A toy rover's head stands on this upright, which also locates an upper deck and three decorative collars. A child fits everything from above and locks it with small flat keys pushed through from the front. Datum: the platform's top face, at the middle of the upright; heights upward.

- Platform: 2.5 thick, slot 9.9 x 2.4.
- Upper deck: underside at 11.5, 2.5 thick, slot 15.2 x 2.7.
- Collars: undersides at 29.5, 42 and 54.5, slots 15.2 x 2.7.
- Head floor: underside at 65, 2.5 thick, slot 9.9 x 2.4. The head's roof is at 83.
- Keys: shank 4.5 wide, 2.5 thick. One lies on top of the upper deck, one under each collar and one on top of the head floor.
- Load: a head of about 6 g. The hand load on the platform does not reach this part.
- 20,000 a year.

Every piece but the keys comes down from above, so the upright gets narrower in steps, and each step is a stop. The foot is 20 mm wide up to 11.5 mm, where it carries the upper deck. The column is 15 mm wide up to 65 mm and slides through the deck and collars. A 10 mm tongue then passes through the head floor, which rests on 2.5 mm of shoulder each side. The tongue's top is round and ends at 75 mm, 8 mm below the roof.

The collars and deck slide over 2.5 mm with 0.2 mm to spare, so I use plywood of that thickness, cut by laser with its five key holes. They are 4.4 x 2.4 mm, 0.1 under the keys, and centred at 15.25, 28.25, 40.75, 53.25 and 68.75 mm. The tightest place is the tongue, where 2.8 mm of wood remains on each side of the hole. That is ample for a 6 g head. A 10 mm tab below the foot presses into the platform.

The part in FreeCAD (millimetres):

```python
"""Mast, drawn flat: y is up, z is its thickness. Origin: on one face, at the middle of the edge that stands on the platform.
DECK_TOP is the platform's top. It and the other levels count from the ground; take DECK_TOP off for heights above the platform."""

import FreeCAD as App
import Part
from FreeCAD import Vector

PLY = 2.5  # set to each batch of sheet as measured; every slot follows it
GRIP = 0.1  # a fixed slot is this much smaller than its tab; a trial joint sets the kerf for each batch
TAB = 10
TAB_LEAD = 0.3  # chamfer on a tab's corners
DECK_TOP = 24.5
SADDLE_TOP = 36
MAST_W, FOOT_W = 15, 20
COLLAR_Z, COLLAR_PITCH, COLLARS = 54, 12.5, 3
COLLAR_ZS = [COLLAR_Z + k * COLLAR_PITCH for k in range(COLLARS)]
SHANK_W = 4.5
MOTOR_DECK_TOP = SADDLE_TOP + PLY
TONGUE_W, TONGUE_H = 10, 10  # the mast's round top inside the head
HEAD_Z = 88
FLOOR_AT = 1.5
FLOOR_Z = HEAD_Z + FLOOR_AT
KEY_ZS = [MOTOR_DECK_TOP, *[z - PLY for z in COLLAR_ZS], FLOOR_Z + PLY]  # over the upper deck, under each collar, over the head's floor

neck = FLOOR_Z - DECK_TOP
foot = SADDLE_TOP - DECK_TOP
top = neck + TONGUE_H

# right half of the outline, from the tab's end up to the start of the round top
right = [
    (TAB / 2 - TAB_LEAD, -PLY),
    (TAB / 2, -PLY + TAB_LEAD),
    (TAB / 2, 0),
    (FOOT_W / 2, 0),
    (FOOT_W / 2, foot),
    (MAST_W / 2, foot),
    (MAST_W / 2, neck),
    (TONGUE_W / 2, neck),
    (TONGUE_W / 2, top - TONGUE_W / 2),
]
left = [(-x, y) for x, y in reversed(right)]
points = [Vector(x, y, 0) for x, y in left + right]
round_top = Part.Arc(points[-1], Vector(0, top, 0), points[0]).toShape()
outline = Part.Wire(Part.makePolygon(points).Edges + [round_top])
mast = Part.Face(outline).extrude(Vector(0, 0, PLY))

slot_w, slot_h = SHANK_W - GRIP, PLY - GRIP
for z in KEY_ZS:
    y = z + PLY / 2 - DECK_TOP
    mast = mast.cut(Part.makeBox(slot_w, slot_h, PLY, Vector(-slot_w / 2, y - slot_h / 2, 0)))

result = mast
Part.show(result)
```
